Design the moving part of a ball screw stage. It joins nut, guide and load. Heights are from the screw's axis.

- Nut: plain cylinder 28 × 40, keyway 4 wide and 2.4 deep, on a 16 mm screw. It must find its own centre before it is fixed.
- Guide block below: 27 wide, 48 long, top at -15.5, M3 threads 3.5 deep on a 20 mm square.
- Base walls: tops at -18.
- Load: four M4 on a 30 mm square at +15. Sensor flags on both sides.
- Stops: 264 apart, for a 200 mm stroke with a little to spare. On the motor-side stop a bearing plate stands 2.5 out, and its two screw heads, 4.7 mm round and 11.6 to each side, stand 3.9 out. Plate and heads must enter this part. The plate is 26 mm round, with 6 mm wide ears reaching 14.6 to each side.

It carries 25 kg and 376 N either way, 1,130 N in a stall. Quantity: 5,000 a year, used indoors.

A length of 60 mm leaves 2 to spare at each end of the stroke. I saw the piece from a hollow 6063-T6 extrusion, 42 × 32, whose sides stay as they come.

The nut's bore is 28.2, so the nut can centre on the screw. It is 45.5 deep from the motor side and ends at a 14.5 mm wall with an 18 mm opening. The nut pushes on that wall one way. The other way, two flanged M3 screws beside the bore hold its rim. Their 7.2 mm counterbores also take the bearing plate's ears, and the nut lies 5.5 inside so that the plate can enter.

The guide block fits a register 27.1 wide and 1.5 deep. Its screws go down through 6 mm holes in the top and end up under the nut, so they go in first.

Above the bore only 0.9 mm of wall is left. The load threads, 15 mm out, end in the solid flanks.

The part in FreeCAD (millimetres):

```python
"""Carriage. Its origin is on the axis, at half its length."""

import FreeCAD as App
import Part
from FreeCAD import Vector

AXIS_Z = 42
CARRIAGE_L = 60
WIDTH = 42  # base, support block, end plate and carriage
EDGE = 0.3  # broken edges and lead-ins
SLIP = 0.05  # play of a register
TAP_DRILL = {2.5: 2.05, 3: 2.5, 4: 3.3}
CLEARANCE = {2.5: 2.9, 3: 3.4, 4: 4.5}
COUNTERBORE = {2.5: 5, 3: 6, 4: 7.5}
RAIL_SEAT_Z = 13.5
NUT_D = 28
NUT_L = 40
BLOCK_W = 27
BLOCK_TOP = 13
BLOCK_PITCH = 20
CARRIAGE_H, CARRIAGE_TOP = 32, 15  # its top, over the screw's axis
LOAD_PITCH, SIDE_PITCH, SIDE_DROP = 30, 40, 4.5  # M4 holes in the top and the sides
TAPPED_L, DRILLED_L = 7.5, 9
NUT_PLAY = 0.2  # the nut centres on the screw before it is clamped
NUT_SEAT = NUT_D + NUT_PLAY
MOUTH_L = 5.5  # from the motor-side face to the nut's
NUT_SEAT_L, SCREW_OPENING = MOUTH_L + NUT_L, 18  # the nut stands on the wall at the far end
NUT_SCREW_PITCH, NUT_SCREW_SINK_D = 32.8, 7.2  # two M3 beside the bore: their flanges lap the nut's rim by 1 and clamp it on that wall
NUT_BAND = 0.03  # plus or minus: on the nut's length, and from the far wall to the counterbores' floors
NUT_NIP = 2 * NUT_BAND  # the nut stands so far over those floors, and never under them
NUT_TAPPED_L = 12.8
NUT_DRILLED_L = 14
NUT_RELIEF_D, NUT_RELIEF_L = 3.2, 6  # before the thread: it frees the screw's run-out, and lets the flange tilt onto nut and floor
HOLE_EDGE = 0.2  # the mouths of the holes in top and sides
BLOCK_GRIP = 2  # metal under the heads of the block's screws
BLOCK_SEAT, REGISTER_W = RAIL_SEAT_Z + BLOCK_TOP - AXIS_Z, BLOCK_W + 2 * SLIP  # the block's register, 1.5 deep
X, Y, Z = Vector(1, 0, 0), Vector(0, 1, 0), Vector(0, 0, 1)


def pair(pitch, y=0.0):
    return [(-pitch / 2, y), (pitch / 2, y)]


def square(pitch):
    return pair(pitch, -pitch / 2) + pair(pitch, pitch / 2)


def bore(d, depth, at, into, edge=EDGE):
    """A flat-bottomed bore with a lead-in, as a tool that goes from its mouth into the metal."""
    tool = Part.makeCylinder(d / 2, depth, at, into)
    return tool.fuse(Part.makeCone(d / 2 + edge, d / 2, edge, at, into))


def blind_thread(d, threaded, drilled, at, into):
    """A tapped hole, as a tool that goes from its mouth into the metal."""
    tool = Part.makeCylinder(d / 2, threaded, at, into)
    return tool.fuse(Part.makeCylinder(TAP_DRILL[d] / 2, drilled, at, into))


half, bottom = CARRIAGE_L / 2, CARRIAGE_TOP - CARRIAGE_H
carriage = Part.makeBox(WIDTH, CARRIAGE_H, CARRIAGE_L, Vector(-WIDTH / 2, bottom, -half))
carriage = carriage.makeChamfer(EDGE, carriage.Edges)

# register of the size 12 block
w = REGISTER_W / 2
register = Part.makePolygon([
    Vector(-w - EDGE, bottom, -half),
    Vector(w + EDGE, bottom, -half),
    Vector(w, bottom + EDGE, -half),
    Vector(w, BLOCK_SEAT, -half),
    Vector(-w, BLOCK_SEAT, -half),
    Vector(-w, bottom + EDGE, -half),
    Vector(-w - EDGE, bottom, -half),
])
carriage = carriage.cut(Part.Face(register).extrude(Vector(0, 0, CARRIAGE_L)))

carriage = carriage.cut(bore(NUT_SEAT, NUT_SEAT_L, Vector(0, 0, -half), Z))  # seat of a cylindrical 1605 nut
carriage = carriage.cut(bore(SCREW_OPENING, CARRIAGE_L, Vector(0, 0, half), -Z))

for x, y in pair(NUT_SCREW_PITCH):
    floor = Vector(x, y, MOUTH_L + NUT_NIP - half)
    carriage = carriage.cut(Part.makeCylinder(NUT_SCREW_SINK_D / 2, MOUTH_L + NUT_NIP, Vector(x, y, -half), Z))
    carriage = carriage.cut(Part.makeCylinder(NUT_RELIEF_D / 2, NUT_RELIEF_L, floor, Z))
    carriage = carriage.cut(blind_thread(3, NUT_TAPPED_L, NUT_DRILLED_L, floor, Z))

carriage = carriage.cut(bore(4, WIDTH / 2, Vector(WIDTH / 2, 0, 0), -X, HOLE_EDGE))  # the key screw's

for x, z in square(BLOCK_PITCH):  # the heads lie under the nut
    at = Vector(x, CARRIAGE_TOP, z)
    carriage = carriage.cut(bore(COUNTERBORE[3], CARRIAGE_TOP - BLOCK_SEAT - BLOCK_GRIP, at, -Y, HOLE_EDGE))
    carriage = carriage.cut(Part.makeCylinder(CLEARANCE[3] / 2, CARRIAGE_H, at, -Y))

tapped = [(Vector(x, CARRIAGE_TOP, z), -Y) for x, z in square(LOAD_PITCH)]
for side in (-1, 1):  # for a sensor's flag
    tapped += [(Vector(side * WIDTH / 2, CARRIAGE_TOP - SIDE_DROP, z), Vector(-side, 0, 0)) for z, _ in pair(SIDE_PITCH)]
for at, into in tapped:
    carriage = carriage.cut(blind_thread(4, TAPPED_L, DRILLED_L, at, into))
    carriage = carriage.cut(Part.makeCone(4 / 2 + HOLE_EDGE, 4 / 2, HOLE_EDGE, at, into))

result = carriage.removeSplitter()
Part.show(result)
```
